A strong compression spring throws the blades of a high-voltage switch. Its upper end bears on a rocking block, and this bracket holds that block on the side of the switch's steel frame.

- The frame's side is a flat cheek, 5 mm thick, that reaches 90 mm forward of its back plate.
- The block's axis is square to the cheek, 45 mm in front of the back plate and 40 mm below the frame's top edge.
- The spring's middle plane is 40.5 mm outside the cheek.
- The block is 70 mm wide along its axis. It rocks 10° one way and 12° the other on two bronze journals, 19.94 mm in diameter and 6 mm long.
- Each journal is slid in from outside the bracket and held to the block by an M12 bolt. On the frame's side both pass through a 32 mm hole in the frame's cheek, on the block's axis.
- The spring, 48 mm in diameter, comes from below, and its 16 mm guide rod slides out above.
- It pushes upward with at most 2330 N.
- Air inside an outdoor housing with a heater, no lubrication service. One per switch, 40 switches a year.

The block needs a bearing on each side and free space above and below, which a U of folded sheet provides. It is 5 mm S235, 81 mm wide outside and 80 high, with cheeks reaching 70 mm forward. Inside it measures 71, so the 70 mm block has 0.5 mm on each side. One cheek is welded flat to the frame, and the top ends level with it.

The 20 mm holes are reamed in line after folding, because a fold can't hold two bearings true.

Each journal pushes with 1165 N. The outer cheek hangs on the web alone and twists it with 1165 × 47.5 = 55 N m. The shear there is 3 × 55,300/(80 × 5²) = 83 MPa, against about 135 at yield. In 3 mm sheet it would pass 220 MPa, so 5 mm stays.

CAD program (CadQuery, mm):

```python
"""Spring bracket.

x = 0 is the front of the frame's back plate, y points up from the block's axis,
and z runs along that axis from the spring's middle plane.
"""

import cadquery as cq

BASE_T = 5
BASE_HALF = 350
SHAFT = (45, 130)
PLAY = 0.5
BUSH_FLANGE = 3
DISC_T = 12
LEVER_T = 16
DISC_Z = BASE_HALF + BUSH_FLANGE + PLAY
LEVER_Z = DISC_Z + DISC_T + PLAY
ROD_Z = LEVER_Z + LEVER_T + PLAY
SPRING_Z = ROD_Z + LEVER_T / 2
JOURNAL_D = 20

BRACKET_W = 2 * (SPRING_Z - BASE_HALF)

inside = (
    cq.Workplane("XY")
    .box(70, 80, BRACKET_W - 2 * BASE_T, centered=(False, True, True))
    .edges("|Y and <X")
    .fillet(BASE_T)
)

result = (
    cq.Workplane("XY", origin=(-BASE_T, 0, 0))
    .box(70 + BASE_T, 80, BRACKET_W, centered=(False, True, True))
    .edges("|Y and <X")
    .fillet(2 * BASE_T)
    .cut(inside)
    .faces(">Z")
    .workplane(origin=(SHAFT[0], 0, 0))
    .hole(JOURNAL_D)
)
```
